- Link between a small robot's arm-yaw servo and its elbow servo, whose axes cross at right angles. 300 are needed a year.
- Datum: middle of the yaw servo, on its vertical axis; mm.
- Yaw servo: discs of 20 diameter 18.7 above and below, each with four M3 threads on a 14 circle, the lower one with a fifth in its middle. The tail points to the rear.
- Elbow servo: sideways axis 41 below the datum, the same discs 18.7 to each side. It hangs tail down and swings 75 degrees forward and 90 back. Its holder swings with it and starts 17.6 below its axis, 42 wide and 35 deep.
- Both cases' noses reach 14.9 from their axes.
- The yaw servo's holder is a column 36 wide, from 22.5 behind the axis, which ends 21 below the datum. The link turns ±90 degrees beside it.
- Either servo can stall at 2.9 N m.
- A flat cable loom, 2.3 thick, runs down the arm's outer side and is held to the elbow fork by a 2.5 wide cable tie. The same link serves left and right arms, so either side must take the tie.

Two crossed forks share one plate. The 41 mm between the axes is used up exactly: 18.7 mm to the yaw disc, 6.7 mm of plastic and 15.6 mm for the elbow servo's nose to turn in.

The yaw fork's lugs are joined by a wall in front, 32.4 mm wide. When the arm is turned by 90 degrees, its edge comes 16.2 mm behind the axis and misses the column by 6.3 mm. The wider elbow fork, 47.4 mm, starts 22 mm down and passes 1 mm under the column.

If the 4.9 mm wall alone carried a stalled elbow, it would see 2,900 / (32.4 x 4.9² / 6) = 22 MPa. Printed PETG stands that along its layers but not safely across them, so the link is printed with this wall flat on the bed. All four lugs then rise from it.

CAD program (FreeCAD, mm):

```python
"""Upper arm. A fork on the yaw servo, crossed by the elbow's fork."""

import math
import FreeCAD as App
import Part
from FreeCAD import Vector

HORN_D = 20
HORN_FACE = 18.7
BOLT_CIRCLE = 14
M3_CLEAR = 3.3
M3_HEAD_BORE = 6.1
HORN_GRIP = 3
LEAD_IN = 0.6
SWEEP = 15.6  # the radius that a servo's nose needs
LUG_R, LUG_T = 11.5, 5
FORK = HORN_FACE + LUG_T  # the lugs lie on horn and idler; they spring by the 0.2 that a print strays
SEAT_H, SEAT_PLAY, SEAT_ARC = 0.8, 0.2, 100  # the crescent that a horn stops on
TIE_W = 2.5
TIE_T = 0.9
TIE_HALF = 3.2
TIE_BRIDGE = 1.8
TIE_DEPTH = 3.1
TIE_PLAY = 0.25
ELBOW_DROP = 41
TONGUE_R = 4  # at the root of the yaw fork's flanges
ARM_HALF, ARM_FRONT, ELBOW_TOP, ELBOW_APRON = 16.2, 20.5, 22, 29.6
UPRIGHT_R = 12
X, Y, Z = Vector(1, 0, 0), Vector(0, 1, 0), Vector(0, 0, 1)


def seat(origin, nose, horn):
    """A frame with its x along nose and its z along horn: where a servo or a cable tie lies."""
    return App.Placement(origin, App.Rotation(nose, horn.cross(nose), horn))


HORN_SPOTS = [(0, 0), (BOLT_CIRCLE / 2, 0), (0, BOLT_CIRCLE / 2), (-BOLT_CIRCLE / 2, 0), (0, -BOLT_CIRCLE / 2)]
UPPER_ARM_TIES = {s: seat(Vector(s * FORK, -10, -28.5), Y * -1, X * s) for s in (1, -1)}


def both_sides(*corners):
    """These corners, and their mirror images in u on the way back."""
    return [*corners, *[(-u, v) for u, v in reversed(corners)]]


def lug(centre, *corners, radius=LUG_R):
    """A round end about centre, with tangents to the first and last of the corners, which run anticlockwise. Drawn in (y, z)."""
    def touch(corner, way):
        u, v = corner[0] - centre[0], corner[1] - centre[1]
        return math.atan2(v, u) + way * math.acos(radius / math.hypot(u, v))

    def rim(angle):
        return Vector(0, centre[0] + radius * math.cos(angle), centre[1] + radius * math.sin(angle))

    start, end = touch(corners[0], -1), touch(corners[-1], 1)
    sides = Part.makePolygon([rim(start), *[Vector(0, y, z) for y, z in corners], rim(end)])
    arc = Part.Arc(rim(end), rim((start + end) / 2 + math.pi), rim(start)).toShape()
    return Part.Face(Part.Wire(sides.Edges + [arc]))


def tongue(half, inner, outer):
    """A fork's flange: a lug on a wall that lies from inner to outer toward -y. It is narrow, to pass the servo's leads."""
    bend = TONGUE_R * (1 - math.sqrt(0.5))
    corners = both_sides(
        (half, -outer),
        (half, -inner),
        (LUG_R + TONGUE_R, -inner),
        (LUG_R + bend, -inner + bend),
        (LUG_R, -inner + TONGUE_R),
        (LUG_R, 0),
    )
    p = [Vector(x, y, 0) for x, y in corners]
    return Part.Face(Part.Wire([
        Part.LineSegment(p[0], p[1]).toShape(),
        Part.LineSegment(p[1], p[2]).toShape(),
        Part.Arc(p[2], p[3], p[4]).toShape(),
        Part.LineSegment(p[4], p[5]).toShape(),
        Part.Arc(p[5], Vector(0, LUG_R, 0), p[6]).toShape(),
        Part.LineSegment(p[6], p[7]).toShape(),
        Part.Arc(p[7], p[8], p[9]).toShape(),
        Part.LineSegment(p[9], p[10]).toShape(),
        Part.LineSegment(p[10], p[11]).toShape(),
        Part.LineSegment(p[11], p[0]).toShape(),
    ]))


def tie_slots(part, *seats, depth=TIE_DEPTH):
    """Two slits with a tunnel between them, which a cable tie is threaded through"""
    inner, outer = TIE_HALF - 0.1, TIE_HALF + TIE_T + TIE_PLAY
    half = TIE_W / 2 + TIE_PLAY
    corners = both_sides((outer, -depth), (outer, 0), (inner, 0), (inner, -TIE_BRIDGE))
    points = [Vector(-half, y, z) for y, z in corners]
    slot = Part.Face(Part.makePolygon(points + points[:1])).extrude(X * (2 * half))
    return part.cut([slot.transformed(at.toMatrix()) for at in seats])


def horn_seats(part, at, reach=(10, 10)):
    """In both lugs of a fork whose root lies toward +x: a lead-in, the crescent that the horn stops on, and the counterbored screw holes."""
    def polar(radius, degrees):
        angle = math.radians(degrees)
        return Vector(radius * math.cos(angle), radius * math.sin(angle), 0)

    r0, r1, spread = HORN_D / 2 + SEAT_PLAY, LUG_R - 0.1, SEAT_ARC / 2
    crescent = Part.Face(Part.Wire([
        Part.Arc(polar(r1, -spread), polar(r1, 0), polar(r1, spread)).toShape(),
        Part.LineSegment(polar(r1, spread), polar(r0, spread)).toShape(),
        Part.Arc(polar(r0, spread), polar(r0, 0), polar(r0, -spread)).toShape(),
        Part.LineSegment(polar(r0, -spread), polar(r1, -spread)).toShape(),
    ]))
    stops, cuts = [], []
    for side, length in zip((1, -1), reach):
        floor = HORN_FACE + HORN_GRIP
        ramp = [
            Vector(-HORN_D / 2 - SEAT_PLAY, -HORN_D / 2, side * HORN_FACE),
            Vector(-UPRIGHT_R - 0.2, -HORN_D / 2, side * HORN_FACE),
            Vector(-UPRIGHT_R - 0.2, -HORN_D / 2, side * (HORN_FACE + LEAD_IN)),
        ]
        cuts.append(Part.Face(Part.makePolygon(ramp + ramp[:1])).extrude(Y * HORN_D))
        stops.append(crescent.translated(Z * (side * (HORN_FACE - SEAT_H))).extrude(Z * (side * (SEAT_H + 0.5))))
        for x, y in HORN_SPOTS:
            cuts.append(Part.makeCylinder(M3_CLEAR / 2, HORN_GRIP, Vector(x, y, side * HORN_FACE), Z * side))
            cuts.append(Part.makeCylinder(M3_HEAD_BORE / 2, length, Vector(x, y, side * floor), Z * side))
    part = part.cut([c.transformed(at.toMatrix()) for c in cuts])
    return part.fuse([s.transformed(at.toMatrix()) for s in stops]).removeSplitter()


def fork_lugs(face):
    return [face.translated(X * (side * HORN_FACE)).extrude(X * (side * LUG_T)) for side in (1, -1)]


flange = tongue(ARM_HALF, SWEEP, ARM_FRONT)
roof = SWEEP - ELBOW_DROP

part = Part.makeBox(2 * FORK, ARM_FRONT, -ELBOW_TOP - roof, Vector(-FORK, -ARM_FRONT, roof))
apron = Part.makeBox(2 * FORK, ARM_FRONT - SWEEP, roof + ELBOW_APRON, Vector(-FORK, -ARM_FRONT, -ELBOW_APRON))
elbow_lug = lug((0, -ELBOW_DROP), (0, -ELBOW_TOP), (-ARM_FRONT, -ELBOW_TOP), (-ARM_FRONT, -ELBOW_APRON))
part = part.fuse([apron, *fork_lugs(elbow_lug)]).removeSplitter()

shoulders = [
    e for e in part.Edges
    if abs(e.CenterOfMass.z + ELBOW_TOP) < 1e-3 and abs(abs(e.CenterOfMass.x) - FORK) < 1e-3
]
part = part.makeFillet(2, shoulders)

wall = Part.makeBox(2 * ARM_HALF, ARM_FRONT - SWEEP, FORK + ELBOW_TOP, Vector(-ARM_HALF, -ARM_FRONT, -ELBOW_TOP))
upper = flange.translated(Z * HORN_FACE).extrude(Z * LUG_T)
lower = flange.translated(Z * roof).extrude(Z * (-HORN_FACE - roof))
part = part.fuse([wall, upper, lower]).removeSplitter()

part = horn_seats(part, seat(Vector(0, 0, 0), Y * -1, Z * -1), reach=(5, 3))
part = horn_seats(part, seat(Vector(0, 0, -ELBOW_DROP), Z, X))
part = tie_slots(part, *UPPER_ARM_TIES.values())

result = part.removeSplitter()
Part.show(result)
```
